Trainees run a quadcopter on a bench and break its arms now and then. This arm carries one front motor. Positions are (x from the craft's middle plane, y toward the tail from the motor's axis), in mm.

- Motor at (92.5, 0): four M3 × 8 screws on a 16 circle, entering it by at most 3.5, and a shaft clip that needs a 6.5 hole. It pulls up with 15 N.
- Flat plates above and below grip the root with M3 screws at (27.7, 12.6) and (15, 1.5).
- The opposite arm's root comes up to the middle plane.
- Board screws stay in place when the arm is pulled out along its length. Their heads lie at the arm's level: 5.7 across at (15.1, 24.4), 3.8 across at (0, 25.5), (10, 29.5) and (12.6, -7.9).
- One spare should fit either side.
- 600 a year.

One spare for both sides means a flat piece with no countersinks: turned over, the right arm is the left one. It is routed from carbon-epoxy sheet, a 3K twill with plies at 0/90, with the shank along the warp.

The motor's screws suggest the thickness. At 5, an M3 × 8 enters the motor by 3, inside the 3.5 allowed. Thrust then gives 15 × 66 / 37.1 = 27 MPa through the outer screw's hole, where 8.9 of width is left.

The shank tapers from 12 at the plates to 10.8 near the motor, as the bending falls. Round the motor, four lobes of radius 6.3 leave 4.7 of material outside each 3.2 hole, and a blunt tip takes knocks.

The root stops 0.05 short of the middle plane, so the two arms brace each other. Its tail side is cut open and its nose corner rounded, to slide past the boards' screws. The root's holes are a close 3.1, to limit swing.

The part in FreeCAD (millimetres):

```python
"""Front arm, drawn as the right one.

The solid's origin is on the motor's axis at the underside; x points outward along the shank, 11 degrees toward the nose from the brief's x.
FRONT, POST and STACK_Y are craft positions: x from the middle plane, y from a point 70.5 behind the front motor's axis.
"""

import math
import FreeCAD as App
import Part
from FreeCAD import Vector

ARM_T = 5
M3_CLOSE = 3.1
M3_CLEAR = 3.2
FRONT = (92.5, -70.5, -11, 66)
ROOT_W, NECK_W, NECK_AT = 12, 10.8, 8
EAR_L = 6
MOTOR_PCD, MOTOR_BORE = 16, 6.5  # 22xx and 23xx motors: four M3 on a circle of 16
LOBE_R, LOBE_BLEND, TIP_AT, TIP_R = 6.3, 2.2, 17.8, 4.5
BUTT_GAP = 0.05  # each root to the middle plane
POST = (15, -69)
BODY_X = 18.5
WAIST_X = 17.7
WAIST_R = 15
ROOT_LOBE = 5  # clamp plate and roots reach so far round the middle posts
STACK_Y = -31
ROOT_HORN, ROOT_LEAD_R = (16, 10.5, 0.8), 2  # the horns bound the gap in the waist
FRONT_ROOT = [(20.7, 19.1, 3), (BUTT_GAP, 17.5, 1)]  # open round the stack's screw, so the arm slides out past it

Z = Vector(0, 0, 1)


def outline(corners):
    """A plate through corners (x, y, radius)."""
    points = [Vector(x, y, 0) for x, y, _ in corners]
    count = len(points)
    bends = []
    for i, p in enumerate(points):
        r = corners[i][2]
        before = (points[i - 1] - p).normalize()
        after = (points[(i + 1) % count] - p).normalize()
        if r:
            half = before.getAngle(after) / 2
            back = r / math.tan(half)
            middle = p + (before + after).normalize() * (r / math.sin(half) - r)
            bends.append((p + before * back, middle, p + after * back))
        else:
            bends.append((p, None, p))
    edges = []
    for i, (start, middle, end) in enumerate(bends):
        if middle is not None:
            edges.append(Part.Arc(start, middle, end).toShape())
        edges.append(Part.LineSegment(end, bends[(i + 1) % count][0]).toShape())
    return Part.Face(Part.Wire(edges)).extrude(Vector(0, 0, ARM_T))


def on_arm(arm, along, across=0):
    """A point measured from the ear's screw, outward and toward the tail."""
    x, y, angle, reach = arm
    c, s = math.cos(math.radians(angle)), math.sin(math.radians(angle))
    return x + (along - reach) * c - across * s, y + (along - reach) * s + across * c


def edge_at(arm, across, x):
    """Where an edge of the arm's root crosses x."""
    x0, y0 = on_arm(arm, 0, across)
    return x, y0 + (x - x0) * math.tan(math.radians(arm[2]))


def motor_pad():
    """Four lobes round the motor's screws and a bumper tip, which points to +x."""
    lobe = Part.makeCylinder(LOBE_R, ARM_T, Vector(-MOTOR_PCD / 2, 0, 0))
    lobes = [lobe.rotated(Vector(0, 0, 0), Z, angle) for angle in (45, 135, 225, 315)]
    tip = outline([(TIP_AT / 4, 0, 0), (TIP_AT / 2, -TIP_AT / 2, 0), (TIP_AT, 0, TIP_R), (TIP_AT / 2, TIP_AT / 2, 0)])
    return Part.makeCylinder(LOBE_R, ARM_T).multiFuse(lobes + [tip]).removeSplitter()


def hole(diameter, x, y):
    return Part.makeCylinder(diameter / 2, ARM_T + 2, Vector(x, y, -1))


reach = FRONT[3]
to_arm = App.Placement(Vector(FRONT[0], FRONT[1], 0), App.Rotation(Z, FRONT[2])).inverse()

# root and shank, in craft positions
w = ROOT_W / 2
shank = outline([
    (BUTT_GAP, POST[1] - ROOT_LOBE, ROOT_LEAD_R),
    (POST[0] + ROOT_LOBE, POST[1] - ROOT_LOBE, 4.5),
    (*edge_at(FRONT, -w, BODY_X), 2),
    (*on_arm(FRONT, EAR_L, -w), 0),
    (*on_arm(FRONT, reach - NECK_AT, -NECK_W / 2), 0),
    (*on_arm(FRONT, reach - NECK_AT, NECK_W / 2), 0),
    (*on_arm(FRONT, EAR_L, w), 0),
    (*edge_at(FRONT, w, WAIST_X), WAIST_R),
    (WAIST_X, STACK_Y, 0),
    (BUTT_GAP, STACK_Y, 0),
])
far = 2 * reach
corners = [(far, ROOT_HORN[1], 0), ROOT_HORN, *FRONT_ROOT, (BUTT_GAP, far, 0), (far, far, 0)]
shank = shank.common(outline([(x, STACK_Y - y, r) for x, y, r in corners]))

piece = shank.transformed(to_arm.toMatrix()).fuse(motor_pad()).removeSplitter()

# upright edges between the lobes, and where neck and tip meet them
blends = [e for e in piece.Edges
          if abs(e.CenterOfMass.z - ARM_T / 2) < 0.01 and abs(e.CenterOfMass.x) < MOTOR_PCD / 2 + LOBE_R]
piece = piece.makeFillet(LOBE_BLEND, blends)

post = to_arm.multVec(Vector(POST[0], POST[1], 0))
holes = [hole(MOTOR_BORE, 0, 0), hole(M3_CLOSE, -reach, 0), hole(M3_CLOSE, post.x, post.y)]
for angle in (45, 135, 225, 315):
    a = math.radians(angle)
    holes.append(hole(M3_CLEAR, MOTOR_PCD / 2 * math.cos(a), MOTOR_PCD / 2 * math.sin(a)))

result = piece.cut(holes)
Part.show(result)
```
